We need the plate between a floor-mounted robot and a concrete floor. It spreads the load and brings the robot back to the same place after a repair.

The datum is the robot's vertical axis, in the middle of a free 950 mm square.

- Eight M16 anchors stand at the corners and mid-sides of a 770 mm square, parallel to the field.
- The robot's foot is turned 45° to it, anticlockwise from above. In the foot's own axes, four M20 bolts come down at x = −137 and 202, y = ±200, and reach 21 mm below the foot.
- Two 12 mm dowels, 30 mm long, at (−176, −214) and (214, 160) in the same axes, must stand 14 mm proud.
- An M6 earth screw sits at (340, −398) in the field's axes.

An emergency stop tips the robot with up to 12 kN m. Expect grinding dust and splashes. 1,500 a year.

The plate has to hold threads and dowels and pass a tipping moment to the anchors. Plain S235 plate, cut to outline, then drilled, reamed and tapped, does this cheaply. A zinc coat keeps the splashes from rusting it.

It is 22 mm thick, so all 21 mm of each M20 bolt finds thread. The side is 830 mm, which leaves 30 mm from the outer anchors' centres to the edge and stays inside the field. Along one side the anchors must hold 12,000 / 0.77 = 15.6 kN. They don't share it evenly: the foot's bolts pull 100 to 150 mm from the mid-side anchors and over 370 mm from the corner ones, and the plate bends between. So each anchor is chosen to hold the whole 15.6 kN. Their holes are 20 mm, giving an M16 stud 2 mm all round for errors in the drilled concrete.

The dowel holes are reamed from the top and blind. Each holds 16 mm of its dowel, which leaves the 14 mm for the foot. The bolt threads and the earth thread run right through. The corners are rounded to 20 mm, and the upper edge has a 0.5 mm chamfer.

The model, in CadQuery:

```python
"""Floor plate."""

import math
import cadquery as cq

BASE_ON_PLATE = 45
LEAD = 0.5
DRILL_POINT = 140
DOWELS = {5: (12, 7), 8: (16, 9), 12: (30, 16)}  # length, and how much of it is pressed in
O = (0, 0)


def polar(r, angle, centre=O):
    return (centre[0] + r * math.cos(math.radians(angle)), centre[1] + r * math.sin(math.radians(angle)))


def corners(a0, a1, b0, b1):
    return [(a0, b0), (a1, b0), (a1, b1), (a0, b1)]


def reamed(d, depth):
    """A reamed blind hole with its drilled pilot, from z = 0 down."""
    r, pilot, end = d / 2, (d - 0.2) / 2, depth + 1
    tip = end + pilot / math.tan(math.radians(DRILL_POINT / 2))
    return (
        cq.Workplane("XZ")
        .polyline([(0, -tip), (pilot, -end), (pilot, -depth), (r, -depth), (r, 0), (0, 0)])
        .close()
        .revolve(360, (0, 0), (0, 1))
    )


PLATE_SIDE, PLATE_T, PLATE_CORNER, ANCHOR_PITCH, ANCHOR_HOLE = 830, 22, 20, 385, 20
ANCHORS = [(a * ANCHOR_PITCH, b * ANCHOR_PITCH) for a in (-1, 0, 1) for b in (-1, 0, 1) if a or b]
FOOT_BOLTS = corners(-137, 202, -200, 200)
PLATE_EARTH = (340, -398)
BASE_DOWELS = [(-176, -214), (214, 160)]  # both holes are round here; the robot's foot has a hole for one dowel and a slot for the other, and so comes back to its taught points


def on_plate(places):
    return [polar(math.hypot(x, y), math.degrees(math.atan2(y, x)) + BASE_ON_PLATE) for x, y in places]


plate = (
    cq.Workplane("XY")
    .box(PLATE_SIDE, PLATE_SIDE, PLATE_T, centered=(True, True, False))
    .edges("|Z")
    .fillet(PLATE_CORNER)
    .faces(">Z")
    .edges()
    .chamfer(LEAD)
    .faces(">Z")
    .workplane(origin=(0, 0, PLATE_T))
    .pushPoints(ANCHORS)
    .hole(ANCHOR_HOLE)
)

# base bolts
plate = plate.faces(">Z").workplane(origin=(0, 0, PLATE_T)).pushPoints(on_plate(FOOT_BOLTS)).hole(20)

# base dowels
dowel_hole = reamed(12, DOWELS[12][1])
for x, y in on_plate(BASE_DOWELS):
    plate = plate.cut(dowel_hole.translate((x, y, PLATE_T)))

# earth stud
plate = plate.faces(">Z").workplane(origin=(0, 0, PLATE_T)).pushPoints([PLATE_EARTH]).hole(6)

result = plate
```
